- A 10 kg battery slides lengthwise into a robot, under a flat plate. This part hangs from the plate, keeps the battery from jumping on sills, and protects a foam pad that holds it down.
- Gap between plate and battery: 8.5 mm. The battery must slide in with about 3 mm free under this part.
- Pad: 25 × 100 mm, bonded to the plate, 12 thick before it is squeezed. Datum: the pad's middle.
- Plate: M4 threads on the centre line, 61 mm to each side of the datum, lengthwise.
- Battery: 170 wide, 204 long, edges rounded by 5. It may catch on either end, going in or out.
- Dry inside. 40 a year.

A sliding battery would peel a bare pad off the plate, so the guide is a frame round it: 34 × 160 outside, with a window of 28 × 103 that leaves the foam 1.5 all round. Its height of 5.5 leaves the 3 mm asked for, and the foam alone touches the battery in normal running.

Printed nylon slides well against the case and needs no tool for 40 pieces. Both ends taper over 12 mm, from half height to full, so the battery's edge rides under them in either direction.

The screw heads must not scrape. Counterbores 8.5 wide leave a 3 mm web, and a button head 2.2 high sinks 0.3 below the face.

CAD program (FreeCAD, mm):

```python
"""Battery guide. It hangs under the plate, frames the foam that holds the battery down, and limits a jump; both ends lead in.
The origin lies on the plate's underside, at the pad's middle; Z points down to the battery."""

import FreeCAD as App
import Part
from FreeCAD import Vector

SIDES = (-1, 1)


def around(at, dx, dy):
    """The corners of a hole pattern; two only if dx or dy is 0."""
    return sorted({(at[0] + sx * dx, at[1] + sy * dy) for sx in SIDES for sy in SIDES})


CLEAR = {3: 3.4, 4: 4.5, 5: 5.5, 6: 6.6}  # clearance holes
TOP_PAD = (25, 100, 12)
GUIDE_SIZE = (34, 160, 5.5)
GUIDE_BOLT = 61
GUIDE_WEB = 3


def both_sides(corners):
    """Corners of a right half, followed by those of the left."""
    return [*corners, *((-u, v) for u, v in reversed(corners))]


width, length, height = GUIDE_SIZE
corners = both_sides([(length / 2, 0), (length / 2, height / 2), (length / 2 - 12, height)])
points = [Vector(-width / 2, u, v) for u, v in corners]
part = Part.Face(Part.makePolygon([*points, points[0]])).extrude(Vector(width, 0, 0))

pad_width, pad_length = TOP_PAD[0] + 3, TOP_PAD[1] + 3
part = part.cut(Part.makeBox(pad_width, pad_length, height, Vector(-pad_width / 2, -pad_length / 2, 0)))
for x, y in around((0, 0), 0, GUIDE_BOLT):
    part = part.cut(Part.makeCylinder(CLEAR[4] / 2, height + 2, Vector(x, y, -1)))
    part = part.cut(Part.makeCylinder(8.5 / 2, height, Vector(x, y, GUIDE_WEB)))

result = part
Part.show(result)
```
